Behind the operator's desk a wall must close the cabinet between a desk arm and a guard rail, and give service access through a hatch. Take x from the desk side of the side wall that joins its left end, y forward from its front face and z up from the arm's top. The arm lies under x 666 to 696 and reaches back to y -77; the rail's underside is at z 325; a side panel's flange stands at x 723. A floating deck, which must not be touched, has its edge at y -82. The hatch cover fills x 206 to 540 and z 148 to 312, with 3.5 mm tapping screws at x 323 and 423, z 155 and 305. A light circuit board hangs behind on 4.2 mm press-in standoffs at x 569 and 697, z 116, 210 and 304. The yearly need is 40.

Nothing heavy hangs here, so 1.2 mm DC01 is enough, laser cut with all its holes and folded once.

The wall rises 325 mm to butt under the guard rail and is 722 wide, ending 2 mm short of the side panel's flange. At the foot it folds back 75 mm. That flange stiffens the lower edge, gives a flat face to weld on the desk arm, and closes the floor behind the wall up to 7 mm from the deck, so the deck can still float.

The hatch opening is 306 x 136 with 6 mm corners, 14 mm smaller than its cover on every side. That rim takes the 2.8 mm pilot holes, 7 mm in from the cover's edge. Six 4.2 mm holes take the board's standoffs. The wall is welded in before coating, so it needs no fasteners of its own.

CAD program (build123d, mm):

```python
"""Desk wall."""

from dataclasses import dataclass, replace
from build123d import *

WIDTH = 1380
DEPTH = 730
STEP_X = 642  # where the front steps back behind the desk
KNEE_Y = 650
GUARD = 20
GUARD_TOP = 1090
DESK_Z = 745
SHEET = 1.2
PITCH = {2.5: 0.45, 3: 0.5, 4: 0.7, 5: 0.8, 6: 1, 8: 1.25, 10: 1.5}
Y = Vector(0, 1, 0)
Z = Vector(0, 0, 1)
ADD = Mode.ADD
CUT = Mode.SUBTRACT


def about(centre, size):
    return centre - size / 2, centre + size / 2


def both(half):
    return -half, half


def mid(span):
    return sum(span) / 2


def grid(xs, ys, zs):
    """Every point with one of these x, y and z; each is a number or several."""
    xs, ys, zs = ([v] if isinstance(v, (int, float)) else v for v in (xs, ys, zs))
    return [(x, y, z) for x in xs for y in ys for z in zs]


def facing(origin, z_dir, x_dir=None):
    return Location(Plane(origin=origin, x_dir=x_dir, z_dir=z_dir))


def point_in(at, point):
    return (at * Pos(*point)).position


def way_in(at, way):
    return point_in(at, way) - at.position


def rod(starts, way, d, length, mode=ADD):
    """A cylinder from one point, or from each of a list."""
    with Locations(*[facing(p, way) for p in (starts if isinstance(starts, list) else [starts])]):
        Cylinder(d / 2, length, align=(Align.CENTER, Align.CENTER, Align.MIN), mode=mode)


def bore(starts, way, d, depth):
    rod(starts, way, d, depth, CUT)


def across(axis, span):
    """The sketch plane square to an axis; its u and v are the other two axes in the order x, y, z."""
    return {"x": Plane.YZ.offset(span[0]), "y": Plane.XZ.offset(-span[1]), "z": Plane.XY.offset(span[0])}[axis]


def prism(axis, outline, span, mode=ADD):
    """An outline of (u, v) or (u, v, corner radius), drawn out along an axis."""
    with BuildSketch(across(axis, span)) as section:
        Polygon(*[corner[:2] for corner in outline], align=None)
        for u, v, radius in (corner for corner in outline if len(corner) == 3):
            fillet(section.vertices().sort_by_distance((u, v, 0))[0], radius)
    extrude(section.sketch, span[1] - span[0], dir=across(axis, span).z_dir, mode=mode)


def slab(axis, u, v, span, radius, mode=ADD):
    """A rectangle with round corners, drawn out along an axis."""
    prism(axis, [(u[0], v[0], radius), (u[1], v[0], radius), (u[1], v[1], radius), (u[0], v[1], radius)], span, mode)


def folded(axis, line, t, span):
    """Sheet to the left of a line with square corners, bent to an inside radius of one thickness."""
    points = [Vector(*p) for p in line]
    left = [Z.cross(b - a).normalized() for a, b in zip(points, points[1:])]
    near, far = [line[0]], [tuple(points[0] + left[0] * t)[:2]]
    for point, before, after in zip(points[1:], left, left[1:]):
        outside = before.cross(after).Z > 0
        near.append((point.X, point.Y, 2 * t if outside else t))
        far.append((*tuple(point + (before + after) * t)[:2], t if outside else 2 * t))
    prism(axis, [*near, line[-1], tuple(points[-1] + left[-1] * t)[:2], *far[::-1]], span)


@dataclass
class Screws:
    """Like screws: `heads` lie on the outer face, `way` points out of it, `grip` is the thickness clamped, `sink` the counterbore."""
    d: float
    length: float
    heads: list
    way: Vector
    grip: float
    sink: float = 0
    kind: str = "Cap screw"

    @property
    def piece(self):
        return f"{self.kind} {'' if self.kind == 'Tapping screw' else 'M'}{self.d:g}x{self.length:g}"

    def at_depth(self, depth):
        return [Vector(*head) - self.way * depth for head in self.heads]

    def moved(self, at):
        return replace(self, heads=[point_in(at, head) for head in self.heads], way=way_in(at, self.way))

    def seen_from(self, at):
        return self.moved(at.inverse())


def tapping(heads, way, grip, sink=0):
    return Screws(3.5, 9.5, heads, way, grip, sink, "Tapping screw")


def buttons(d, length, heads, way, grip):
    return Screws(d, length, heads, way, grip, kind="Button screw")


def tap(*sets, depth=None):
    """Tapped holes, to four pitches past the tip unless a depth is given; pilot holes for tapping screws."""
    for s in sets:
        reach = s.sink + s.length - s.grip
        if s.kind == "Tapping screw":
            bore(s.at_depth(s.grip), -s.way, 2.8, reach)
        else:
            bore(s.at_depth(s.grip), -s.way, s.d, depth or reach + 4 * PITCH[s.d])


STANDOFF, STANDOFF_D = 8, 4.2
INSET = 20  # the frame lies this far behind the panels' faces
INNER_X = (INSET, WIDTH - INSET)
WALL_AT = Pos(STEP_X - 3, DEPTH - 3, DESK_Z)
WALL_H = GUARD_TOP - GUARD - DESK_Z
HATCH_X, HATCH_Z = (206, 540), (148, 312)
HATCH_SCREWS = tapping(grid(about(mid(HATCH_X), 100), SHEET, (HATCH_Z[0] + 7, HATCH_Z[1] - 7)), Y, SHEET)
BOARD_T = 1.6
DRIVER_SCREWS = buttons(3, 6, grid((-94, 0, 94), both(64), BOARD_T), Z, BOARD_T)
STAGE_BOARD_AT = facing((1272, DEPTH - 3 - STANDOFF, 955), -Y, Z)

with BuildPart() as part:
    folded("x", [(KNEE_Y - DEPTH + 5, 0), (0, 0), (0, WALL_H)], SHEET, (-SHEET, INNER_X[1] - STEP_X + 3))
    slab("y", (HATCH_X[0] + 14, HATCH_X[1] - 14), (HATCH_Z[0] + 14, HATCH_Z[1] - 14), (-SHEET, 0), 6, CUT)
    tap(HATCH_SCREWS)
    bore(DRIVER_SCREWS.moved(STAGE_BOARD_AT).seen_from(WALL_AT).at_depth(0), Y, STANDOFF_D, 12)

result = part.part
```
